- Function: pass a wiper spindle's torque to the arm, 82 N m at worst, when the blade is frozen down.
- Datum: the face towards the spindle's lever, z = 0, with the part below it.
- Arm: its hub fits a 27 mm round, 13 mm high, and drives by a key 5 mm wide and 2 mm deep, 90 degrees anticlockwise from the lever, seen from the lever's side. Both have 1 degree of draft: the round narrows away from the lever, the key towards it.
- Spindle: hardened steel, 29 serrations of module 0.4, 12.4 mm over the tips and 10.6 at the roots, from z = -2 to -9. A gap between teeth lies in line with the lever. Beyond them is a soft 8 mm tail that can be upset to a head 12.5 mm wide and 1.6 high.
- A rain shield's 15.5 mm sleeve ends at z = -2.
- Exposed to rain and salt.
- 400,000 a year.

The outside is fixed by the arm, so the work is in the bore and in keeping the casting sound. Zinc die casting gives the round and the keyway without machining.

The bore is cored with draft and only the serration is broached, 0.05 mm a side tight on the spindle. Over 5.5 mm the 29 flanks, 0.9 mm deep, see 82,000/(5.75 x 0.9 x 5.5 x 29) = 99 MPa, which zinc carries.

The keyway is the weak spot. The key bears on 1.8 mm of its flank, at a radius of 12.3 mm: 82,000/(12.3 x 1.8 x 13) = 285 MPa. Common die-casting zinc yields at 200 to 250 MPa, so a frozen blade would dent it. The head is cast in ZA-27 instead, which yields at about 370 MPa. That takes a cold-chamber machine, as the alloy's aluminium attacks the iron parts of a hot chamber.

The bore ends on a 2 mm floor with an 8.2 mm hole. The spindle's tail is riveted behind it, in a recess 2 mm deep, so the rivet's head stays below the end face and the press fit can't creep off.

A serration right down to the floor couldn't be broached, as the tool would have nowhere to run out. So a relief is turned above the floor, 1.5 mm high and 12.6 mm across, from which the chips fall out through the hole. It leaves 5.5 mm of the spindle's 7 mm of serration in mesh.

A ring-shaped pocket, 6.5 mm deep, cores out the back to keep the walls even and avoid porosity. It stops behind the keyway, where the key pushes. An 18 mm recess in the other face takes the shield's sleeve.

The model, in FreeCAD:

```python
"""Drive head, die-cast in ZA-27."""

import FreeCAD as App
import Part
from FreeCAD import Vector
from math import cos, radians, sin, tan

DRAFT = 1.5
TIGHT = 0.05
SERRATIONS = 29
SERRATION_MODULE = 0.4
SHANK_D, SERRATION_ROOT_D = SERRATION_MODULE * (SERRATIONS + 2), SERRATION_MODULE * (SERRATIONS - 2.5)
PEEN_D = 12.5
HEAD_D, HEAD_TOP, HEAD_H, HEAD_RECESS = 27, -26, 13, 2
HEAD_FLOOR, HEAD_HOLE, HEAD_PEEN_ROOM = 2, 8.2, 2  # the shaft bottoms on a floor, and is riveted over behind it
RELIEF_D, RELIEF_H = 12.6, 1.5  # turned above the floor, where the broach runs out
KEY_ANGLE, KEY_W, KEY_DEPTH = 90, 5, 2  # the keyway that drives the arm


def lean(height, angle=DRAFT):
    return abs(height) * tan(radians(angle))


def polar(radius, angle):
    return radius * cos(radians(angle)), radius * sin(radians(angle))


def rounded(corners):
    """A closed wire through corners of (point, radius); a radius of 0 leaves the corner sharp."""
    bends = []
    for i, (corner, radius) in enumerate(corners):
        back = (corners[i - 1][0] - corner).normalize()
        ahead = (corners[(i + 1) % len(corners)][0] - corner).normalize()
        if radius:
            half = back.getAngle(ahead) / 2
            reach = radius / tan(half)
            middle = corner + (back + ahead).normalize() * (radius / sin(half) - radius)
            bends.append((corner + back * reach, middle, corner + ahead * reach))
        else:
            bends.append((corner,))
    edges = []
    for bend, following in zip(bends, bends[1:] + bends[:1]):
        if len(bend) == 3:
            edges.append(Part.Arc(*bend).toShape())
        edges.append(Part.LineSegment(bend[-1], following[0]).toShape())
    return Part.Wire(edges)


def drafted(x0, x1, width, r, widest, end, angle=DRAFT):
    """A rounded block, which narrows by its draft from the level `widest` toward its end."""
    wires = []
    for z, inset in ((widest, 0), (end, lean(end - widest, angle))):
        left, right, y = x0 + inset, x1 - inset, width / 2 - inset
        corners = [(left, -y), (right, -y), (right, y), (left, y)]
        wires.append(rounded([(Vector(cx, cy, z), r - inset) for cx, cy in corners]))
    return Part.makeLoft(wires, True, True)


def half_section(*points):
    """A profile of (radius, z) to revolve; a third number rounds that corner."""
    return Part.Face(rounded([(Vector(p[0], 0, p[1]), p[2] if len(p) == 3 else 0) for p in points]))


def serration_outline(grow=0, turn=0):
    tooth = [(SERRATION_ROOT_D, 0.08), (SHANK_D, 0.42), (SHANK_D, 0.58), (SERRATION_ROOT_D, 0.92)]  # diameter, and share of the pitch
    return [polar((d + grow) / 2, turn + (k + share) * 360 / SERRATIONS) for k in range(SERRATIONS) for d, share in tooth]


HEAD_SEAT = (HEAD_TOP - HEAD_H + HEAD_PEEN_ROOM + HEAD_FLOOR, HEAD_TOP - HEAD_RECESS)
HEAD_BORE, HEAD_BOTTOM = serration_outline(-2 * TIGHT, -KEY_ANGLE), HEAD_SEAT[0] - HEAD_TOP
RELIEF_TOP = HEAD_BOTTOM + RELIEF_H

r, low, room, core = HEAD_D / 2, -HEAD_H, PEEN_D / 2 + 0.5, SERRATION_ROOT_D / 2 - 0.1
hole = [(core, -HEAD_RECESS), (core - lean(RELIEF_TOP + HEAD_RECESS), RELIEF_TOP), (RELIEF_D / 2, RELIEF_TOP), (RELIEF_D / 2, HEAD_BOTTOM), (HEAD_HOLE / 2, HEAD_BOTTOM), (HEAD_HOLE / 2, low + HEAD_PEEN_ROOM), (room, low + HEAD_PEEN_ROOM, 0.4), (room + 0.1, low)]

pocket = half_section((8.9, low), (9.2, -6.5, 0.6), (10.9, -6.5, 0.6), (11.2, low))
pocket = pocket.revolve(Vector(0, 0, 0), Vector(0, 0, 1), 360)
pocket = pocket.cut(drafted(0, r, 2 * KEY_W, 1, 0, low, angle=2))  # solid behind the keyway

keyway = drafted(r - KEY_DEPTH - 0.4, r + 3, KEY_W, 0.3, low, 0, angle=1)

bore = Part.makePolygon([Vector(x, y, RELIEF_TOP - 0.5) for x, y in HEAD_BORE + HEAD_BORE[:1]])
bore = Part.Face(bore).extrude(Vector(0, 0, 0.5 - RELIEF_TOP))  # ends inside the relief

head = half_section((r, 0), (9.2, 0), (9, -HEAD_RECESS, 0.6), *hole, (r - lean(HEAD_H, 1), low, 0.8))
head = head.revolve(Vector(0, 0, 0), Vector(0, 0, 1), 360)
head = head.cut(pocket).cut(keyway).cut(bore).removeSplitter()

result = head
Part.show(result)
```
